Inside a three-jaw gripper, one piece turns the piston's stroke into the movement of all three jaws, in both directions. Its underside is the datum.

- Jaws at 60, 180 and 300° have T-slots sloping 39° to the axis, leaning inwards going up. The slot's floor line meets the datum plane at radius 29.5 mm.
- Each T-slot is 15.3 mm wide and 5.06 mm deep behind two hooks, which are 4.5 mm thick and leave an 8.3 mm gap.
- A rod 17.95 mm in diameter ends 2 mm above the datum. An M8 screw comes up through it and ends at 9.3 mm.
- Room: 0.2 mm below the datum and 10.2 mm above it.
- Stroke: the piston lifts the wedge by 16.05 mm, which opens each jaw by 13 mm. The T-slots end 24.3 mm above the datum with the jaws closed, and 8.25 mm above it with them open. The jaw's nose cuts the hooks' flanks off lower, at 21.0 mm closed and 5.0 mm open.
- Load: 7,230 N upwards with the jaws closed, falling to 6,380 N with them open, and 3,360 N downwards, shared by the jaws.
- Greased sliding, 300 pieces a year, and little play on reversal.

Pushing and pulling through a T-slot calls for a T-shaped bar on each of three arms. The bars slide under load, so the wedge is milled from 16MnCr5, case-hardened, and ground on its opening and closing flanks. That leaves 0.06 mm of play in the T-slot on reversal.

Each bar is 15 mm wide and 5 mm thick, on an 8 mm web. Pushing up, a jaw's share of 2,410 N becomes about 3,490 N square to the slope, with friction of 0.08. On a face of 15 × 11.6 mm that is 20 MPa with the jaws closed; open, less of the face bears, at 22 MPa. Pulling down with the jaws open, the hooks bear on only the lowest 6.4 mm of the bar's lips, measured along the slope, at 38 MPa. The lips overhang the web by 3.5 mm and bend at about 53 MPa.

The grooves behind the bars are 5.8 mm wide: 4.5 for the hook, 0.3 of clearance, and 1 for a root radius that the hook never reaches. A shallow seat, 18.2 mm wide, takes the rod with 0.25 mm of play, so the wedge, and the jaws' common centre with it, can sit up to 0.13 mm off the rod's axis. The M8 thread is cut straight into the 25 mm hub. Chamfers underneath lead the bars into the jaws.

The model, in build123d:

```python
"""Wedge. Its underside, the brief's datum, lies at z = 87.7 (WEDGE_Z)."""

from math import cos, radians, sin, tan
from build123d import *

ARMS = (180, 300, 60)
ARM_END = 80
ENTRY = 0.5  # lead-in chamfers
SLOPE = 39  # to the body axis
WEDGE_Z, WEDGE_H, WEDGE_FOOT, WEDGE_TIP, HUB_R = 87.7, 10, 29.5, 28.7, 12.5
BAR_W = 15
BAR_T = 5
WEB_W = 8
HOOK_T = 4.5
HOOK_GAP = 0.3
WEB_ROOT = 1  # radius where a web leaves the hub; it lies behind the hook's room
GROOVE_W = HOOK_T + HOOK_GAP + WEB_ROOT
ROD_D = 18
ROD_TOP = WEDGE_Z + 2
UP = Vector(0, 0, 1)
ON_BASE = (Align.CENTER, Align.CENTER, Align.MIN)
POINT = tan(radians(31))  # depth of a 118 degree drill point for each mm of radius


def level(z):
    return Plane.XY.offset(z)


def slope(behind):
    """The wedge's driving face, or a plane so far behind it. Its x runs down the slope, its z looks at the jaw."""
    return Plane((WEDGE_FOOT, 0, WEDGE_Z), (sin(radians(SLOPE)), 0, -cos(radians(SLOPE))), (cos(radians(SLOPE)), 0, sin(radians(SLOPE)))).offset(-behind)


def turned(profile):
    """A solid of revolution about z through (r, z)."""
    with BuildPart() as part:
        with BuildSketch(Plane.XZ):
            Polygon(*profile, align=None)
        revolve(axis=Axis.Z)
    return part.part


def hole(at, along, d, depth, **more):
    """One drilled hole; more: tap, tap_depth, pitch, countersink, ream, flat (a flat floor) or through."""
    return dict(at=Vector(at), along=Vector(along).normalized(), d=d, depth=depth, **more)


def drill(holes):
    """Cuts the holes from the piece that is being built."""
    cutters = []
    for h in holes:
        r = h.get("ream", h["d"]) / 2
        mouth = h.get("tap", 2 * r) / 2
        sink = h.get("countersink", 0) / 2
        profile = [(0, 0), (sink, 0), (mouth, sink - mouth)] if sink else [(0, 0), (mouth, 0)]
        if "tap" in h:
            profile += [(mouth, h["tap_depth"]), (r, h["tap_depth"])]
        if h["depth"] > h.get("tap_depth", 0):
            profile.append((r, h["depth"]))
        profile.append((0, h["depth"] + (0 if h.get("flat") or h.get("through") else r * POINT)))
        cutters.append(Plane(h["at"], z_dir=h["along"]) * turned(profile))
    if cutters:
        add(cutters, mode=Mode.SUBTRACT)


def corners(sketch, near, far):
    return [v for v in sketch.vertices() if near < Vector(v).length < far]


def disc(r, start):
    """Adds a circle whose edge starts at that angle, where something else covers it."""
    with Locations(Rot(0, 0, start)):
        Circle(r)


def slots_outline(width, length=ARM_END + 1):
    with BuildSketch() as sketch:
        with PolarLocations(length / 2, 3, ARMS[0]):
            Rectangle(length, width)
    return sketch.sketch


def wedge_outline():
    with BuildSketch() as sketch:
        add(slots_outline(BAR_W, WEDGE_TIP))
        disc(HUB_R, ARMS[0])
        fillet(corners(sketch, 1, HUB_R + 1), 3.2)
    return sketch.sketch


def hook_grooves():
    """The two grooves behind a bar, in which the jaw's hooks run. They lie along x, with their wall on the hub at z = 0."""
    with BuildPart() as grooves:
        with Locations([(0, side * (WEB_W / 2 + 10)) for side in (1, -1)]):
            Box(60, 20, GROOVE_W, align=ON_BASE)
        fillet(grooves.edges().filter_by(Axis.X).group_by(Axis.Z)[0], WEB_ROOT)
    return grooves.part


WEDGE_SEAT_D = ROD_D + 0.2
WEDGE_THREAD = hole((0, 0, WEDGE_Z), UP, 6.8, WEDGE_H, tap=8, tap_depth=WEDGE_H, through=True)

with BuildPart() as wedge:
    extrude(level(WEDGE_Z) * wedge_outline(), WEDGE_H)
    chamfer(wedge.faces().sort_by(Axis.Z)[0].edges(), ENTRY)  # leads the bars into the jaws' T-slots
    for arm in ARMS:
        split(bisect_by=Plane(Rot(0, 0, arm) * slope(0).location), keep=Keep.BOTTOM)
        add(Rot(0, 0, arm) * slope(BAR_T + GROOVE_W).location * hook_grooves(), mode=Mode.SUBTRACT)
    drill([hole((0, 0, WEDGE_Z), UP, WEDGE_SEAT_D, ROD_TOP - WEDGE_Z, countersink=WEDGE_SEAT_D + 0.6, flat=True), WEDGE_THREAD])

result = wedge.part
```
